This piece mounts a geared stepper on a robot arm's shoulder fork and gives the arm its near bearing. From the motor's face, z = 0, with the shaft at the origin: the motor takes 2.9 × 9.5 mm tapping screws at x = ±15.5, y = −6.5, through ears 0.8 mm thick. Its turning pin is 9 mm across up to z = 11.5, then 7.5 mm.

The fork's cheek, 20 mm wide, starts at z = 5. It has a pocket 12.5 × 23.1 mm, 4.4 mm deep, centred at y = −5.3, a 12.2 mm hole on the axis with a 6.2 mm one beside it at y = −6.6, and pilots for 2 × 8 mm screws at y = 8.6 and −19.2. A fixed post beyond has a wall from z = 15 to 18 with an 11.3 mm bore, chamfered to 11.9 mm at its mouth.

Expect 55 °C at the motor, 0.06 N m and about 10 N on the bearing. Fifty a year.

At 55 °C PLA is too near softening, so this is PETG, printed solid with the motor's face down.

An eight-sided plate, 41 × 34 × 5 mm, spans from the motor's ears to the arm's screws. Counterbores sink those screw heads by 2.5 mm, so the motor can sit flat over them. Behind each motor screw a boss adds 4.4 mm, because 8.7 mm of screw passes the ear and the plate alone is 5 mm thick.

A block 12.2 × 22.8 × 4 mm enters the cheek's pocket with 0.15 mm of play a side and backs up the arm's screws. These take the motor's twist first, since their holes leave only 0.1 mm a side: 0.06 N m over their 27.8 mm is 2.2 N each, which they bear easily. The collar and the 5.6 mm lobe beside it pass the cheek and end 0.2 mm short of the post. The lobe alone takes side thrust there, since the 11.6 mm collar falls within the bore's 11.9 mm mouth. From there an 11 mm sleeve enters the post's wall as the journal, with 0.3 mm of play on the diameter. Its 8 mm bore clears the turning pin and leaves a wall of 1.5 mm.

The part in CadQuery (millimetres):

```python
"""Stepper adapter. In the stepper's coordinates; it takes the place of a servo, in the servo's seat and on its two screw holes, and ends in the shoulder's near journal."""

import cadquery as cq

RUN = 0.3  # running clearance of a journal, on its diameter
END_PLAY = 0.4
SLIP = 0.2
LEAD_IN, EDGE_BREAK = 0.5, 0.3
SERVO_L = 22.8
SERVO_W = 12.2
SERVO_MID = -5.3  # middle of the case from the output
SERVO_EAR_T = 2.5
SERVO_EAR_PITCH = 27.8
SERVO_EAR_HOLE = 2.2
SERVO_COLLAR_D = 11.6
SERVO_BUMP_D, SERVO_BUMP_X = 5.6, -6.6  # the lobe beside the collar
EAR_SCREW_HEAD = 4.6
EAR_HOLES = [(SERVO_MID + side * SERVO_EAR_PITCH / 2, 0) for side in (-1, 1)]
CAN_OFFSET = 6.5
CAN_EAR_PITCH = 31
CAN_PILOT_D = 2.3
CAN_EAR_HOLES = [(side * CAN_EAR_PITCH / 2, -CAN_OFFSET) for side in (-1, 1)]
BEAM = 20
FORK_NEAR = 20
ADAPTER_T, ADAPTER_W, ADAPTER_H, ADAPTER_MID = 5, 41, 34, 6
ADAPTER_TOP_W, ADAPTER_SIDE_H = 19.5, 5
ADAPTER_PLUG_H = 4  # enters the servo seat
ADAPTER_BOSS_D, ADAPTER_BOSS_H = 6.5, 4.4  # behind the motor's screws
PIN_D, PIN_HEAD_END = 9, 11.5  # the pin's head, which takes the motor's shaft
SLEEVE_BORE = 8  # passes the pin beyond its head
ROOM_WALL = 3
ROOM_FROM = ROOM_WALL - BEAM / 2
HUB_D = 11  # the shoulder's near journal

middle = ADAPTER_T + FORK_NEAR

quarter = [(ADAPTER_W / 2, ADAPTER_SIDE_H / 2), (ADAPTER_TOP_W / 2, ADAPTER_H / 2)]
half = quarter + [(-x, y) for x, y in reversed(quarter)]
plate = (
    cq.Workplane("XY", origin=(0, -ADAPTER_MID, 0))
    .polyline(half + [(-x, -y) for x, y in half])
    .close()
    .extrude(ADAPTER_T)
)

plug = (
    cq.Workplane("XY", origin=(0, SERVO_MID, ADAPTER_T))
    .box(SERVO_W, SERVO_L, ADAPTER_PLUG_H, centered=(True, True, False))
    .faces(">Z")
    .edges()
    .chamfer(EDGE_BREAK)
)

# a collar and a lobe like a servo's pass the cheek, and the lobe's end takes the side thrust
collar_h = FORK_NEAR - BEAM / 2 - END_PLAY / 2
collar = (
    cq.Workplane("XY", origin=(0, 0, ADAPTER_T))
    .circle(SERVO_COLLAR_D / 2)
    .extrude(collar_h)
    .moveTo(0, SERVO_BUMP_X)
    .circle(SERVO_BUMP_D / 2)
    .extrude(collar_h)
)

hub = (
    cq.Workplane("XY")
    .circle(HUB_D / 2)
    .extrude(middle + ROOM_FROM - END_PLAY / 2)
    .faces(">Z")
    .edges()
    .chamfer(LEAD_IN)
)

bosses = (
    cq.Workplane("XY", origin=(0, 0, ADAPTER_T))
    .pushPoints(CAN_EAR_HOLES)
    .circle(ADAPTER_BOSS_D / 2)
    .extrude(ADAPTER_BOSS_H)
)

# the bore is clear of the pin
wide, narrow, step = PIN_D / 2 + SLIP, SLEEVE_BORE / 2, PIN_HEAD_END + END_PLAY
bore = (
    cq.Workplane("XZ")
    .polyline([(0, 0), (wide + RUN, 0), (wide, RUN), (wide, step), (narrow, step + wide - narrow), (narrow, middle), (0, middle)])
    .close()
    .revolve(360, (0, 0, 0), (0, 1, 0))
)

# the counterbore at y = 8.6 opens to the edge
opening = cq.Workplane("XY", origin=(0, EAR_HOLES[1][0], 0)).box(
    EAR_SCREW_HEAD + 0.4, EAR_SCREW_HEAD, ADAPTER_T - SERVO_EAR_T, centered=(True, False, False)
)

underside = cq.Workplane(cq.Plane(origin=(0, 0, 0), xDir=(1, 0, 0), normal=(0, 0, -1)))
adapter = (
    plate.union(plug)
    .union(collar)
    .union(hub)
    .union(bosses)
    .cut(bore)
    .copyWorkplane(underside)
    .pushPoints([(0, -x) for x, _ in EAR_HOLES])
    .cboreHole(SERVO_EAR_HOLE, EAR_SCREW_HEAD + 0.4, ADAPTER_T - SERVO_EAR_T)
    .cut(opening)
    .copyWorkplane(underside)
    .pushPoints([(x, -y) for x, y in CAN_EAR_HOLES])
    .hole(CAN_PILOT_D)
)

result = adapter
```
